A small water pump stands on the floor of a robot cleaner's bin and dips its 11 mm nose through a 15 mm hole into the tank below, and the joint between its 22 mm flange and that floor must not leak into the dry space where the pump sits. The tank also has a side chamber that fills to 39 mm above this floor and ends 230 mm to the side of the joint, the bin is taken out and tipped to empty its dust, often with water still in it, the flange is held 2.1 mm above the floor by the frame that closes the bin, and the pump hums while it works. The joint stays wet for years and is not opened again; 100,000 a year are needed.

While the bin is level, the water stands at most 39 mm above the joint, which is 1,000 × 9.81 × 0.039 = 380 Pa. Tipped on its pump side, a full bin puts up to 230 mm of water on it: 1,000 × 9.81 × 0.23 = 2,260 Pa. Even soft closed-cell foam, squeezed by a quarter or more, presses back with over 10,000 Pa. So little water pressure needs no moulded seal. A flat ring of closed-cell EPDM foam is enough, cut from sheet with a steel-rule die.

The ring is 22 mm outside, like the flange, and 15 mm inside, like the hole, so it has 3.5 mm of width to seal on. It starts 3 mm thick and is squeezed to 2.1 mm, by 30 %. That takes up tolerances in the height of pump and bin, and the foam keeps some of the pump's hum out of the bin's floor.

Closed cells matter here: open foam would soak through. When squeezed, the ring can bulge inward, and the nose leaves it 2 mm of room.

The model, in build123d:

```python
"""Pump gasket. Closed-cell EPDM foam."""

from build123d import *

DRAFT = 1
PUMP_GASKET_T = 3


def ring(outer, inner, x=0, y=0):
    with BuildSketch() as sketch:
        with Locations((x, y)):
            Circle(outer / 2)
            Circle(inner / 2, mode=Mode.SUBTRACT)
    return sketch.sketch


def prism(shapes, start, end, draft=DRAFT, axis="z"):
    """Extrudes sketches along an axis: full size at start, narrowing by the draft toward end. Across x a sketch is (y, z), across y it is (x, z)."""
    plane, sign = {"z": (Plane.XY, 1), "x": (Plane.YZ, 1), "y": (Plane.XZ, -1)}[axis]
    start, end, solids = sign * start, sign * end, []
    for face in [f for shape in (shapes if isinstance(shapes, list) else [shapes]) for f in shape.faces()]:
        solid = Solid.extrude(Pos(0, 0, start) * face, (0, 0, end - start))
        if draft:
            walls = [f for f in solid.faces() if abs(f.normal_at().Z) < 0.01]
            solid = solid.draft(walls, Plane((0, 0, start), z_dir=(0, 0, end - start)), draft)
        solids.append(plane.location * solid)
    return solids


def pad(shapes, start, end, draft=DRAFT, axis="z"):
    add(prism(shapes, start, end, draft, axis))


outline = ring(22, 15)
thickness = PUMP_GASKET_T

with BuildPart() as part:
    pad(outline, 0, thickness, 0)

result = part.part
```
